Near each end of an actuator's stroke a steel strip is pushed along by up to 5.5 mm with about 13 N. This part carries that motion to two switches under a circuit board. Stations (S) run along the rod, heights (H) from its axis, and Y sideways.

- Strip: its face at S 95.6. A 2.9 x 25 mm screw at H 13.4 pulls the part against it. A wall with a 36 mm hole on the rod's axis stands at S 84 to 90. A sleeve 19.5 mm across turns about the same axis, S 69.5 to 91.3.
- Room: between a floor at H 24.8, rising 0.75 degrees forward from S 84, and the board's underside at H 37. The board is 1.6 thick. A screw's head, 5.6 mm across, hangs 2.4 below it at S 117, Y -12.
- Switches: 15.9 wide about Y 0. The first begins at S 131.5, with its terminals. Plungers face -Y at S 142.7 and 178.7, tips at Y -10.75, H 31.9. One opens at each end after 2.5 mm of motion.
- Centring spring above the board: 4 mm across, S 97 to 111, H 40.8. A case fixed to the board stops both its ends; the end walls have slots 2.5 mm wide, up to H 43.1.
- The board may be slotted. Greased; no adjustment in service.

The part must slide without care, dodge the switches and hold a spring, all at low force. Moulded acetal does this in one piece. The mould parts along the middle of the rail, and a pin from the rear forms the screw's hole.

A rail 3.5 mm thick fills the height between floor and board with 0.2 to 0.5 mm to spare; behind S 87 its top lies 2.5 mm lower. It starts at Y 0, behind the strip, and steps aside at 45 degrees to Y -12.6, past the switches. On this step it is 2.5 mm thick.

Between the plungers it rises by 2.3 mm at 35 degrees. Each slope begins 1 mm from its plunger, so motion either way presses just one.

Two fingers pass through the board and enclose the spring, which then centres the slide from both directions. Two shorter ones, beside the plungers, run in slots and keep the long arm from bending away.

At the rear a hook drops to H 13.4. A hollow nose, 6 mm across, reaches from it through the wall to the strip.

The part in OpenSCAD (millimetres):

```openscad
// Switch slide. Z is the station S and X the height H, from the rod's axis.

$fn = 96;
eps = 0.01;

OVERTRAVEL = 3;  // from where a switch opens to a hard stop; the unloaded motor coasts 1.9
HALF = 38;  // half the casing's width
GEARBOX_AT = 90;
INNER_DRAFT = 0.75;
GEARBOX_WALL = 6;
FLOOR = [[24.8, 23], [27.6, 39]];  // [height, y] of the floor's corners at S 84

REAR_STOP_AT = 91.3;
NUT_AT = REAR_STOP_AT + OVERTRAVEL;
BOARD_X = 38.6;
BOARD_T = 1.6;
SWITCHES = [[149, 0], [185, 0]];
SWITCH_PLUNGER = -6.3;
SWITCH_FREE = 10.75;
TRIP = 2.5;  // the slide has come this far when a switch opens
SLIDE_END = TRIP + OVERTRAVEL + 1;
RAIL_T = 3.5;
FINGER_T = 2;
FINGER_L = 3;
FINGER_TOP = 42.9;
WINDOW = [97, 111];
GUIDE_FINGERS = [140, 184];  // one beside each switch's plunger takes its push into the board
ARM_END_AT = 188;
DOG_LEG_AT = 118;
CAM_RISE = 2.3;
CAM_ANGLE = 35;
ARM_Y = -(SWITCH_FREE + 0.1 + RAIL_T / 2);
STRIP_T = 1.2;
STRIP_SCREW_X = 13.4;
STRIP_AT = NUT_AT + TRIP - STRIP_T;
HOOK_AT = STRIP_AT + STRIP_T - 22.6;
HOOK_T = 3;
NOSE_R = 3;
NOSE_BORE = 3.1;

function floor_x(z) = FLOOR[0][0] + (z - GEARBOX_AT + GEARBOX_WALL) * tan(INNER_DRAFT);

// [y, station] along the middle of the slide: it steps aside of the switches, and rises to a cam between their plungers.
function rail_line() =
    let (
        first = SWITCHES[0][0] + SWITCH_PLUNGER,
        last = SWITCHES[1][0] + SWITCH_PLUNGER,
        run = CAM_RISE / tan(CAM_ANGLE)
    ) [
        [0, HOOK_AT],
        [0, DOG_LEG_AT],
        [ARM_Y, DOG_LEG_AT - ARM_Y],
        [ARM_Y, first + 1],
        [ARM_Y + CAM_RISE, first + 1 + run],
        [ARM_Y + CAM_RISE, last - 1 - run],
        [ARM_Y, last - 1],
        [ARM_Y, ARM_END_AT]
    ];

top = BOARD_X - BOARD_T - 0.2;
function low(z) = floor_x(z + SLIDE_END) + 0.4;

module rail_profile() {
    line = rail_line();
    polygon(concat(
        [for (p = line) [p[0] + RAIL_T / 2, p[1]]],
        [for (i = [len(line) - 1 : -1 : 0]) [line[i][0] - RAIL_T / 2, line[i][1]]]
    ));
}

module side_profile() {
    polygon([
        [STRIP_SCREW_X, HOOK_AT],
        [top - 2.5, HOOK_AT],
        [top - 2.5, GEARBOX_AT - 3],
        [top, GEARBOX_AT],
        [top, ARM_END_AT],
        [low(ARM_END_AT), ARM_END_AT],
        [low(HOOK_AT + HOOK_T), HOOK_AT + HOOK_T],
        [STRIP_SCREW_X, HOOK_AT + HOOK_T]
    ]);
}

module finger(y, z, end) {
    translate([top - eps, y - FINGER_T / 2, z])
        cube([end - top + eps, FINGER_T, FINGER_L]);
}

module slide() {
    nose_l = STRIP_AT - HOOK_AT;
    difference() {
        union() {
            intersection() {
                rotate([90, 0, 90])
                    linear_extrude(BOARD_X)
                        rail_profile();
                rotate([90, 0, 0])
                    linear_extrude(2 * HALF, center = true)
                        side_profile();
            }
            for (z = [WINDOW[0] - FINGER_L, WINDOW[1]])
                finger(0, z, FINGER_TOP);
            for (z = GUIDE_FINGERS)
                finger(ARM_Y, z, BOARD_X + 1);
            // the nose reaches through the gear case's wall
            translate([STRIP_SCREW_X, 0, HOOK_AT])
                cylinder(r = NOSE_R, h = nose_l);
        }
        translate([STRIP_SCREW_X, 0, HOOK_AT - eps])
            cylinder(
                r1 = NOSE_BORE / 2 + (nose_l + eps) * tan(0.5),
                r2 = NOSE_BORE / 2 - eps * tan(0.5),
                h = nose_l + 2 * eps
            );
    }
}

slide();
```
